A boat window's pane swings on two fixed supports, and this is one of them; 16,000 are needed a year. Taking the M5 hinge pin's axis as datum, the support stands on a seat 21.7 mm below, between stops 20.4 mm apart, and is held by one M5 cap screw directly under the pin, with a head 8.5 mm wide and 5 mm high that a plug must be able to hide. It works in a fork 24 mm wide with a 2 mm friction washer of 6.5 mm radius on each side, pressed on with 180 N, and 0.3 mm of float a side. Sea pressure pulls it from its seat with 165 N, and salt spray reaches it.

Friction faces, salt and a steady pull ask for a hard surface on a strong core, so this is 6063-T6 aluminium, hard anodised black. Its side view is the same all along the pin: a 13 mm barrel on a straight post. It can therefore be sawn from an extrusion, then drilled and milled.

The post is 20 mm wide and fits the stops with 0.2 mm a side. Above 7 mm below the axis, both ends are milled back to 19.4 mm. That fills the fork once washers and float are counted, and the step lies clear of the washers' edge.

A 9.5 mm slot from the top takes the screw and its plug. Its floor lies 8.8 mm below the axis, so the screw's head ends 1.3 mm under the pin. Two lugs, each nearly 5 mm wide, remain to carry the pin: 165 / (2 x 4.95 x 5) = 3.3 MPa.

CAD program (CadQuery, mm):

```python
"""Knuckle."""

import cadquery as cq

SHELF_Z = 9.5
CLEAR_D = 5.5
PANE_Z = 16
PANE_T = 8
GLUE = 0.2
AXIS_H = 7.5
AXIS_Z = PANE_Z + PANE_T + GLUE + AXIS_H
BARREL = 6.5
FORK_W = 24
WASHER_T = 2
END_FLOAT = 0.3
KNUCKLE_W = FORK_W - 2 * (WASHER_T + END_FLOAT)
COVER_W = 9.5
POST_W = 20
POST_TOP = -7
KNUCKLE_BORE = 5.1
SLOT_FLOOR = -8.8
PACKER_T = 0.5
FOOT_Z = SHELF_Z + PACKER_T - AXIS_Z


def barrel_section(foot):
    return (
        cq.Workplane("YZ")
        .moveTo(BARREL, 0)
        .threePointArc((0, BARREL), (-BARREL, 0))
        .lineTo(-BARREL, foot)
        .lineTo(BARREL, foot)
        .close()
    )


def cover_plan(width, z):
    return (
        cq.Workplane("XY", origin=(0, 0, z))
        .moveTo(width / 2, 0)
        .threePointArc((0, width / 2), (-width / 2, 0))
        .lineTo(-width / 2, -10)
        .lineTo(width / 2, -10)
        .close()
    )


friction_faces = (
    cq.Workplane("XY", origin=(0, 0, POST_TOP))
    .pushPoints([(side * (KNUCKLE_W / 2 + 1), 0) for side in (1, -1)])
    .box(2, 20, 20, centered=(True, True, False))
)
bore = cq.Workplane("YZ").circle(KNUCKLE_BORE / 2).extrude(POST_W / 2, both=True)
clearance = cq.Workplane("XY").circle(CLEAR_D / 2).extrude(2 * AXIS_Z, both=True)

knuckle = (
    barrel_section(FOOT_Z)
    .extrude(POST_W / 2, both=True)
    .cut(friction_faces)
    .cut(cover_plan(COVER_W, SLOT_FLOOR).extrude(20))
    .cut(bore)
    .cut(clearance)
)

result = knuckle
```
